Each wheel of a 67 kg outdoor robot runs on its own short axle, driven from inside by a gearhead. Stations are in mm outward from the bearing housing's inner face.

- Two 6004 bearings (20 bore, 12 wide) begin at 14 and 49, with a loose spacer between them.
- A seal sleeve, 20 bore, fills 61 to 73; the wheel hub, 20 bore, 73 to 103. A 6 x 6 x 22 key drives the hub.
- An M8 screw and a washer on the hub's outer face clamp hub, sleeve, inner rings and spacer together against this part.
- The gearhead's splined shaft, 6 x 11 x 14, ends at 22 and must float; its shoulder is at 4.
- Torque: 15 N m rated, 25 N m peak.
- Wheel plane at 88, tyre radius 158: 329 N upward and 197 N sideways at the ground.
- Eight a year, in wet and dirt.

Bending decides the diameter. The side force makes 31 N m and the wheel load up to 11 N m more at the outer bearing, together 42 N m. A solid 20 mm section sees 53 MPa there, and the keyed section about the same. C45 carries that with room for the notch.

It is turned from bar. A 25 mm collar from 5 to 14 takes the clamping force. The bearing seats are ground to 20.01 mm; beyond them the shaft drops to 19.96 mm, so that the bearings slide over it freely.

The inner end has an 18 mm long spline and a relief 3 mm wide, where the slotting tool runs out. At 25 N m the flanks see about 30 MPa if all six share the load. The socket ends before the outer bearing, so the section with the most bending stays solid.

The outer end stops at 102, 1 mm inside the hub's face, so the washer presses on the hub and not on the axle.

The part in build123d (millimetres):

```python
"""Axle."""

import math
from functools import cache
from build123d import *

BEARING_BORE = 20  # 6004-2RS
BEARING_W = 12
BEARING_AT = (14, 49)
BEARINGS_END = BEARING_AT[1] + BEARING_W
SLEEVE_D = 25
COLLAR_AT = 5
AXLE_END = 102
SPLINE = (11, 14, 3)  # ISO 14 spline 6 x 11 x 14: root, tip and width
SPLINE_TEETH = 6
SOCKET_DEPTH = 24
SPLINE_L = 18
SPLINE_RELIEF_D = 14.6  # the slotting tool runs out in it
SPLINE_RELIEF_W = 3
KEY = 6  # DIN 6885
KEY_L = 22
KEY_AT = 87
KEY_SUNK = 3.5
END_THREAD = 18
TAP = {3: (2.5, 0.5), 4: (3.3, 0.7), 5: (4.2, 0.8), 6: (5, 1), 8: (6.8, 1.25)}
X = Vector(1, 0, 0)
Z = Vector(0, 0, 1)
STANDING = (Align.CENTER, Align.CENTER, Align.MIN)
HANGING = (Align.CENTER, Align.CENTER, Align.MAX)
FLIP = Rot(180, 0, 0)


def tan(degrees):
    return math.tan(math.radians(degrees))


def under(places, depth):
    """The places that face the other way, depth further in."""
    return [place * Pos(0, 0, -depth) * FLIP for place in places]


def outline(points, plane=Plane.XY):
    return Face(Wire.make_polygon([plane.from_local_coords(tuple(point)) for point in points]))


def rectangle(x0, x1, y0, y1):
    return [(x0, y0), (x1, y0), (x1, y1), (x0, y1)]


def spun(points, mode=Mode.ADD):
    """A round body about z from its (radius, z) outline."""
    revolve(outline(points, Plane.XZ), Axis.Z, mode=mode)


def holes(places, d, depth):
    with Locations(*places):
        Cylinder(d / 2, depth, align=HANGING, mode=Mode.SUBTRACT)


def drill_depth(size, depth):
    return depth + 3 * TAP[size][1]


def tapped(table):
    """Tapped holes from rows of (places, size, depth of thread, blind)."""
    for places, size, depth, blind in table:
        holes(places, size, depth)
        if blind:
            core, deep = TAP[size][0] / 2, drill_depth(size, depth)
            holes(places, 2 * core, deep)
            with Locations(*under(places, deep)):
                Cone(core, 0, core / tan(59), align=STANDING, mode=Mode.SUBTRACT)


LEAD_IN = 0.5
BEARING_SEAT_R = (BEARING_BORE + 0.01) / 2
HUB_SEAT_R = BEARING_BORE / 2 - 0.02
KEY_BED = BEARING_BORE / 2 - KEY_SUNK
SEAT_END = BEARINGS_END - 1.5
SPLINE_END = COLLAR_AT + SPLINE_L
AXLE_TAPS = [([Pos(0, 0, AXLE_END)], 8, END_THREAD, True)]


@cache
def make_axle():
    seat, collar, socket = BEARING_SEAT_R, SLEEVE_D / 2, SPLINE[0] / 2
    with BuildPart() as part:
        spun([(socket + LEAD_IN, COLLAR_AT), (collar - LEAD_IN, COLLAR_AT), (collar, COLLAR_AT + LEAD_IN), (collar, BEARING_AT[0]),
              (seat, BEARING_AT[0]),
              (seat, SEAT_END), (HUB_SEAT_R, SEAT_END + 1), (HUB_SEAT_R, AXLE_END - 1), (HUB_SEAT_R - 1, AXLE_END),
              (0, AXLE_END),
              (0, COLLAR_AT + SOCKET_DEPTH + socket / tan(59)), (socket, COLLAR_AT + SOCKET_DEPTH), (socket, COLLAR_AT + LEAD_IN)])
        spun(rectangle(0, SPLINE_RELIEF_D / 2, SPLINE_END, SPLINE_END + SPLINE_RELIEF_W), Mode.SUBTRACT)
        with BuildSketch(Plane.XY.offset(COLLAR_AT)):
            with PolarLocations(0, SPLINE_TEETH):
                Rectangle(SPLINE[1] / 2, SPLINE[2], align=(Align.MIN, Align.CENTER))
            Circle(SPLINE[1] / 2, mode=Mode.INTERSECT)
        extrude(amount=SPLINE_L, mode=Mode.SUBTRACT)
        with BuildSketch(Plane(origin=(KEY_BED, 0, KEY_AT), x_dir=Z, z_dir=X)):
            SlotOverall(KEY_L, KEY)
        extrude(amount=KEY, mode=Mode.SUBTRACT)
        tapped(AXLE_TAPS)
    return part.part


result = make_axle()
```
